On a servo motor the power plug's nut screws onto a metal shell, M58 x 2, which also traps the contact insert and must be earthed to its aluminium barrel. The barrel is bored 52 H8, and its face is the datum. Going in, the insert's flange begins at 12 mm; its body is 45.8 mm across, with a key 4.8 mm wide and 1.8 mm long that has to stand upright. Two M4 cone-point screws come through the barrel's wall 8 mm in, 15° below the horizontal on either side. Going out, the plug seals in the shell's bore, and its nut on a 55 x 2 O-ring. Coolant spray reaches the joint. 3,000 shells are needed a year.

Nearly everything here is round, so the shell is turned from C360 brass tube, which cuts threads cleanly, and nickel plated for a lasting earth contact.

A 60 mm collar stops on the barrel's face. Behind it, a 51.92 mm spigot reaches in 12 mm to the insert's flange and carries a 1.5 mm O-ring in a groove that leaves 1.8 mm of wall. The 46 mm bore is smooth, for the plug's seal.

In front of the collar, a groove 55 mm across and 4 mm wide serves twice: as run-out for the thread and as seat for the nut's O-ring. The thread ends 18.5 mm from the barrel.

A notch 5 mm wide and 2 mm deep takes the insert's key. Two countersunk dimples receive the cone points, which hold the shell, set its angle and bite through to earth it. Their cones run to a point 2 mm deep in a 3 mm wall, so 1 mm is left and the bore stays closed.

The part in CadQuery (millimetres):

```python
"""Connector shell. Its bore is smooth for the plug's seal. Origin: the face of its collar that lies on the barrel; +Z points to the plug, +Y up."""

from math import cos, radians, sin
import cadquery as cq

LEAD_IN = 1  # at bores, spigots and seats
BARREL_BORE = 52
SHELL_THREAD, SHELL_L = (58, 2), 18.5  # M58 x 2 power connector, size 3
SHELL_COLLAR_D, SHELL_COLLAR_T = 60, 1.8
SHELL_RELIEF = (55, 4)  # run-out of the thread, and groove of the O-ring under the plug's nut: diameter, width
SHELL_SPIGOT_L, SHELL_BORE, SHELL_PLAY = 12, 46, 0.08
SHELL_NOTCH = (5, 2)  # keys the insert: width, depth
SHELL_RING = (49, 1.5)
SHELL_RING_Z = -3
SHELL_SCREW, SHELL_SCREW_Z, SHELL_SCREW_ANGLES = (4, 3.3, 5), -8, (195, 345)  # cone points hold, clock and earth the shell: thread, tap drill, length


def half_section(points):
    """Half the section of a round piece, as (radius, z)."""
    return cq.Workplane("XZ").polyline(points).close()


def polar(radius, angle):
    return radius * cos(radians(angle)), radius * sin(radians(angle))


def ring_groove(seat_d, cord, middle):
    """Groove that squeezes an O-ring by a fifth: radius of its floor, and its two flanks."""
    half_width = round(0.7 * cord, 1)
    return seat_d / 2 - round(0.78 * cord, 1), middle - half_width, middle + half_width


def shell_screw_places(radius):
    """Round the barrel's axis, looking outward."""
    return [cq.Plane(origin=(*polar(radius, a), SHELL_SCREW_Z), xDir=(0, 0, 1), normal=(*polar(1, a), 0)) for a in SHELL_SCREW_ANGLES]


SHELL_SPIGOT_R = (BARREL_BORE - SHELL_PLAY) / 2
SHELL_GROOVE = ring_groove(BARREL_BORE, SHELL_RING[1], SHELL_RING_Z)
SHELL_DIMPLE = (1, 1.6)  # pilot of the countersink for a cone point: diameter, depth

c, spigot, thread, bore = LEAD_IN / 2, SHELL_SPIGOT_R, SHELL_THREAD[0] / 2, SHELL_BORE / 2
neck, start = SHELL_RELIEF[0] / 2, SHELL_COLLAR_T + SHELL_RELIEF[1]
floor, low, high = SHELL_GROOVE
shell = half_section([
    (bore + c, -SHELL_SPIGOT_L), (spigot - c, -SHELL_SPIGOT_L), (spigot, c - SHELL_SPIGOT_L), (spigot, low), (floor, low), (floor, high), (spigot, high), (spigot, 0), (SHELL_COLLAR_D / 2, 0),
    (SHELL_COLLAR_D / 2, SHELL_COLLAR_T), (neck, SHELL_COLLAR_T), (neck, start), (thread, start), (thread, SHELL_L - 1.5), (thread - 1.5, SHELL_L),
    (bore + 2 * c, SHELL_L), (bore, SHELL_L - 2 * c), (bore, c - SHELL_SPIGOT_L)]).revolve(360, (0, 0, 0), (0, 1, 0))
shell = shell.cut(
    cq.Workplane("XY", origin=(0, 0, -SHELL_SPIGOT_L))
    .box(SHELL_NOTCH[0], thread, SHELL_NOTCH[1], centered=(True, False, False))
)
for place in shell_screw_places(spigot):
    shell = shell.copyWorkplane(cq.Workplane(place)).cskHole(SHELL_DIMPLE[0], SHELL_SCREW[0], 90, depth=SHELL_DIMPLE[1])

result = shell
```
